A toy quadcopter's lithium pouch cell lies in a box under the body, on a sliding door. Something must fill the gap above it, so that it doesn't rattle or shift the balance in flight.

- From the door's inner face, the box's flat roof is at 9.4 mm. The cell is up to 8 mm thick.
- The pouch is 20.5 x 33 mm, with its long edges rounded to 2 mm. A protection board takes another 4 mm at one end and must not be pressed.
- The cell weighs 12 g. In a fall on to its back the craft may throw it upward with some 23 N.
- The owner slides the door under the cell by hand, so the steady push should stay near 4 N.
- It must stay put while cells are changed.
- 100,000 a year, at the lowest cost.

With the thickest cell the gap is 1.4 mm. A pad 2 mm thick is squeezed by about 0.6 mm, and a cell up to 0.5 mm thinner still has some contact.

Soft polyurethane foam gives about 4 N at that squeeze, an estimate to be tested. That is over thirty times the cell's weight of 0.12 N, yet a thumb can still push the door in against it. The foam is self-adhesive and sticks to the roof, so it stays when the cell comes out.

At 15 mm wide it bears only on the flat of the pouch, which is 20.5 − 4 = 16.5 mm between the rounded edges. At 24 mm long, centred on the pouch, it stops 4.5 mm short of each end and clear of the protection board. In a fall, 23 N over some 357 mm² is 0.06 MPa, and the foam flattens against the roof.

A plain rectangle with 2 mm corners is die-cut from sheet in one stroke.

The part in CadQuery (millimetres):

```python
"""Battery pad."""

import cadquery as cq

PAD_W, PAD_L, PAD_T, PAD_R = 15, 24, 2, 2  # soft polyurethane, squeezed by 0.6: about 4 N on the cell


def make_battery_pad():
    return (
        cq.Workplane("XY")
        .rect(PAD_W, PAD_L)
        .extrude(PAD_T)
        .edges("|Z")
        .fillet(PAD_R)
    )


result = make_battery_pad()
```
